Under a machine's deck, a 45 kg controls drawer runs out 810 mm on two telescopic slides, and each slide needs a support on the base's two foot bars. Take the slide's outer face, the bars' top and the middle of the length as datum: the slide is 76 mm high, with M4 threads at -370, 0 and 370 mm, 49 and 89 mm up; M6 screws come up through the bars 22 mm inward of that face at ±375 mm, and a rear wall stands at 427 mm. Outward there are 34 mm of room. Drawer and slides are already in place when the support is fastened, so only the bars' underside can be reached; 80 a year.

An angle folded from 4 mm S235 gives a wall for the slide and a foot for the bars. With the drawer right out, its weight hangs about 500 mm in front of the base: 220 N a side gives 110 N m, and the 109 mm high wall takes that at about 14 MPa.

The foot turns inward under the drawer and is 36 mm deep from the slide's face. Nobody can hold a nut there, so clinch nuts sit in it and the screws come from below. The angle is 854 mm long; pushed against the rear wall, its nuts stand over their screws.

The middle pair of slide holes is round and places the slide. The end pairs are slots with 3 mm of travel, so pitch errors over 740 mm don't matter. The hole pattern is symmetrical, so one piece serves both sides. It is zinc-plated.

CAD program (CadQuery, mm):

```python
"""Slide runner."""

import cadquery as cq

SIDES = (-1, 1)
CLEAR = {3: 3.4, 4: 4.5, 5: 5.5, 6: 6.6, 8: 9, 10: 11, 12: 13.5}  # ISO 273 medium

BASE_FRONT = -375
BASE_REAR = 485
BASE_Z = 56
WALL_T = 4
PLATE_T = 15  # foot bars
BAR_TOP = BASE_Z + PLATE_T
REAR_INSIDE = BASE_REAR - WALL_T
DRAWER_Z = 118
DRAWER_Y = BASE_FRONT - 1  # its front stays clear of the base
SLIDE_Z = 22
RUNNER_T, RUNNER_FOOT, RUNNER_TOP, RUNNER_L = 4, 36, 180, REAR_INSIDE - DRAWER_Y - 3  # the rear wall stops them over their screws
SEAT_Z = DRAWER_Z + SLIDE_Z - BAR_TOP
RUNNER_TRAVEL = 3  # the middle pair of screws places the slide; the end pairs stand in slots
RUNNER_SCREWS = [(-22, s * 375) for s in SIDES]
CLINCH_NUTS = {4: (5.4, 7.9, 2), 6: (8.7, 11, 4)}  # hole, body and its height


def bend_radius(t):
    return t if t < 3 else t + 1


inset = bend_radius(RUNNER_T)
height = RUNNER_TOP - BAR_TOP

runner = (
    cq.Workplane("XZ")
    .moveTo(RUNNER_T, height)
    .lineTo(RUNNER_T, inset + RUNNER_T)
    .tangentArcPoint((-inset, 0), relative=False)
    .lineTo(-RUNNER_FOOT, 0)
    .lineTo(-RUNNER_FOOT, RUNNER_T)
    .lineTo(-inset, RUNNER_T)
    .tangentArcPoint((0, inset + RUNNER_T), relative=False)
    .lineTo(0, height)
    .close()
    .extrude(RUNNER_L / 2, both=True)
)

holes = (
    cq.Workplane("YZ")
    .pushPoints([(0, SEAT_Z + s * 20) for s in SIDES])
    .circle(CLEAR[4] / 2)
    .extrude(RUNNER_T)
)
slots = (
    cq.Workplane("YZ")
    .pushPoints([(y, SEAT_Z + s * 20) for y in (-370, 370) for s in SIDES])
    .slot2D(CLEAR[4] + RUNNER_TRAVEL, CLEAR[4])
    .extrude(RUNNER_T)
)
nut_holes = (
    cq.Workplane("XY")
    .pushPoints(RUNNER_SCREWS)
    .circle(CLINCH_NUTS[6][0] / 2)
    .extrude(RUNNER_T)
)

result = runner.cut(holes).cut(slots).cut(nut_holes)
```
